A plug-in power supply is worked and pulled from this face. Datum: x back from the front face, y right from the case's centre, z up from its underside; mm.

- Tray and cover: inner faces at y ±49.8, z 1 and z 40. Flush screws enter 5 back: M2.5 through both sides at z 16, M3 from above and below at y ±36.5. Tray and cover are open over the fan, y -15 to 26.
- Fan behind, 40 square, centre y 5.5, z 20.5, drawing air in; four M3 screws on a 32 square.
- The right-hand pair of those screws carries a 100 N forward pull.
- Snap-in inlet: cut-out 20 wide, 27.5 high, centre y -29, z 20.5. Switch: 19.2 wide, 13 high, centre y 37.2, z 29.
- Two 3 mm lamps: y 32 and 39, z 14.
- A latch leaf, inner face y 49, z 3.5-11.5, passes forward. It needs 4.3 of inward travel, then a stop.
- 10,000 a year.

The panel has to pass a 100 N pull into tray and cover, so it gets six flanges: one tapped tab at each side and two flanges each at top and bottom, clear of the fan. All are 9 mm deep with drawn collars that give 1.9 mm of thread. It is stamped from 1 mm galvanised steel DX51D and finished in the die.

The fan's mouth is 37 mm across but cut flat at 32 mm high. The panel is only 39 mm high here, and a full circle would leave webs of 1 mm above and below; the flats leave 3.5 mm.

At the lower right a notch starts at y 44.7. The latch leaf moves 4.3 mm and then meets its edge, so the panel is the stop and no other piece is needed.

Inlet and switch snap into cut-outs of their standard sizes. The lamp holes are 3.1 mm, for gluing.

The model, in FreeCAD:

```python
"""Front panel. Here x runs forward from the case's rear, and the panel's front face is at x = 216; y and z are as in the brief."""

from math import sqrt
import FreeCAD as App
import Part
from FreeCAD import Vector

LENGTH, WIDTH, HEIGHT = 216, 101.6, 41
SHEET, BEND_R, RELIEF, GAP = 1, 1, 1, 0.2
SIDES = -1, 1
OUTSIDE, INSIDE, MIDDLE = WIDTH / 2, WIDTH / 2 - SHEET, HEIGHT / 2
BEND = BEND_R + SHEET
NEST_PLAY = 0.1  # a side, between the walls and the flanges of cover and panel
NESTED = INSIDE - NEST_PLAY
PANEL_FLANGE, PANEL_TAB = 9, 8
COLLAR_H, M3_CLEAR = 0.9, 3.4
FRONT_SCREW_X, TOP_SCREW_Y, PANEL_SCREW_Z = LENGTH - 5, 36.5, 16
FAN = 40
FAN_HOLES = 32
FAN_Y = 5.5
FAN_PLAY, FAN_MOUTH, FAN_MOUTH_H = 0.5, 37, 32
FAN_WINDOW = FAN + 2 * FAN_PLAY
INLET_Y = -29
INLET_CUT = (20, 27.5)
SWITCH_Y = 37.2
SWITCH_Z = 29
SWITCH_CUT = (19.2, 13)
LAMP_Y, LAMP_Z, LAMP_HOLE = (32, 39), 14, 3.1
LATCH_T = 0.8
LATCH_ROOM = 4.3

# each screw: its place on the case's skin, and the way out
PANEL_SCREWS = [(Vector(FRONT_SCREW_X, side * OUTSIDE, PANEL_SCREW_Z), Vector(0, side, 0)) for side in SIDES]
TOP_SCREWS = [(Vector(FRONT_SCREW_X, side * TOP_SCREW_Y, HEIGHT), Vector(0, 0, 1)) for side in SIDES]
FLOOR_SCREWS = [(Vector(FRONT_SCREW_X, side * TOP_SCREW_Y, 0), Vector(0, 0, -1)) for side in SIDES]
FAN_CORNERS = [(y * FAN_HOLES / 2, z * FAN_HOLES / 2) for y in SIDES for z in SIDES]
BACK = Vector(-1, 0, 0)


def front(y, z):
    """A point on the panel's outer face."""
    return Vector(LENGTH, y, z)


def hole(y, z, d):
    """A round cutter through the panel."""
    return Part.makeCylinder(d / 2, SHEET, front(y, z), BACK)


def window(y, z, width, height):
    """A rectangular cutter through the panel, with rounded corners."""
    box = Part.makeBox(SHEET, width, height, Vector(LENGTH - SHEET, y - width / 2, z - height / 2))
    corners = [e for e in box.Edges if e.BoundBox.XLength > SHEET / 2]
    return box.makeFillet(0.5, corners)


def edge(origin, out, into):
    """The mould line of a bend: x points out over the edge, y into the metal, z along the line."""
    return App.Placement(origin, App.Rotation(out, into, out.cross(into), "XYZ"))


def fold(body, line, start, end, height):
    """An edge flange with its bend and reliefs, from start to end along the line."""
    start, end = sorted((start, end))
    room = Part.makeBox(2 * BEND, SHEET, end - start, Vector(-BEND, 0, start))
    room.Placement = line
    body = body.cut(room)
    for z in (start - RELIEF, end):
        relief = Part.makeBox(2 * BEND + SHEET / 2, SHEET, RELIEF, Vector(-BEND - SHEET / 2, 0, z))
        relief.Placement = line
        body = body.cut(relief)
    outer, inner = BEND * sqrt(0.5), BEND_R * sqrt(0.5)
    a = Vector(-BEND, 0, start)
    b = Vector(0, BEND, start)
    c = Vector(0, height, start)
    d = Vector(-SHEET, height, start)
    e = Vector(-SHEET, BEND, start)
    f = Vector(-BEND, SHEET, start)
    profile = Part.Wire([
        Part.Arc(a, Vector(-BEND + outer, BEND - outer, start), b).toShape(),
        Part.LineSegment(b, c).toShape(),
        Part.LineSegment(c, d).toShape(),
        Part.LineSegment(d, e).toShape(),
        Part.Arc(e, Vector(-BEND + inner, BEND - inner, start), f).toShape(),
        Part.LineSegment(f, a).toShape(),
    ])
    flange = Part.Face(profile).extrude(Vector(0, 0, end - start))
    flange.Placement = line
    return body.fuse(flange).removeSplitter()


def collar(body, places, d, play=0):
    """A drawn and tapped collar in the sheet that lies behind the case's skin."""
    depth = SHEET + COLLAR_H
    for place, out in places:
        base = place - out * (SHEET + play)
        boss = Part.makeCylinder((d + SHEET) / 2, depth, base, out * -1)
        bore = Part.makeCylinder(d / 2, depth, base, out * -1)
        body = body.fuse(boss).cut(bore)
    return body


low, high, half = SHEET, HEIGHT - SHEET, NESTED - BEND_R - GAP
fan_side = {side: FAN_Y + side * (FAN_WINDOW / 2 + RELIEF) for side in SIDES}
latch_side = INSIDE - LATCH_T - LATCH_ROOM
latch_top = PANEL_SCREW_Z - PANEL_TAB / 2

outline = Part.makePolygon([
    front(-half, low), front(latch_side, low), front(latch_side, latch_top),
    front(half, latch_top), front(half, high), front(-half, high), front(-half, low),
])
panel = Part.Face(outline).extrude(BACK * SHEET)

# flat at top and bottom, where the panel is narrowest
mouth_r, mouth_z = FAN_MOUTH / 2, FAN_MOUTH_H / 2
mouth_y = sqrt(mouth_r**2 - mouth_z**2)
bottom_left = front(FAN_Y - mouth_y, MIDDLE - mouth_z)
bottom_right = front(FAN_Y + mouth_y, MIDDLE - mouth_z)
top_right = front(FAN_Y + mouth_y, MIDDLE + mouth_z)
top_left = front(FAN_Y - mouth_y, MIDDLE + mouth_z)
mouth = Part.Face(Part.Wire([
    Part.LineSegment(bottom_left, bottom_right).toShape(),
    Part.Arc(bottom_right, front(FAN_Y + mouth_r, MIDDLE), top_right).toShape(),
    Part.LineSegment(top_right, top_left).toShape(),
    Part.Arc(top_left, front(FAN_Y - mouth_r, MIDDLE), bottom_left).toShape(),
])).extrude(BACK * SHEET)
fan_screws = [hole(FAN_Y + y, MIDDLE + z, M3_CLEAR) for y, z in FAN_CORNERS]
inlet = window(INLET_Y, MIDDLE, *INLET_CUT)
switch = window(SWITCH_Y, SWITCH_Z, *SWITCH_CUT)
lamps = [hole(y, LAMP_Z, LAMP_HOLE) for y in LAMP_Y]
for cutter in [mouth, *fan_screws, inlet, switch, *lamps]:
    panel = panel.cut(cutter)

for side in SIDES:
    wall_line = edge(front(side * NESTED, PANEL_SCREW_Z), Vector(0, side, 0), BACK)
    top_line = edge(front(0, high), Vector(0, 0, 1), BACK)
    floor_line = edge(front(0, low), Vector(0, 0, -1), BACK)
    panel = fold(panel, wall_line, -PANEL_TAB / 2, PANEL_TAB / 2, PANEL_FLANGE)
    panel = fold(panel, top_line, -fan_side[side], -side * half, PANEL_FLANGE)
    panel = fold(panel, floor_line, fan_side[side], min(side * half, latch_side), PANEL_FLANGE)
panel = collar(panel, TOP_SCREWS + FLOOR_SCREWS, 3)
panel = collar(panel, PANEL_SCREWS, 2.5, NEST_PLAY)

result = panel.removeSplitter()
Part.show(result)
```
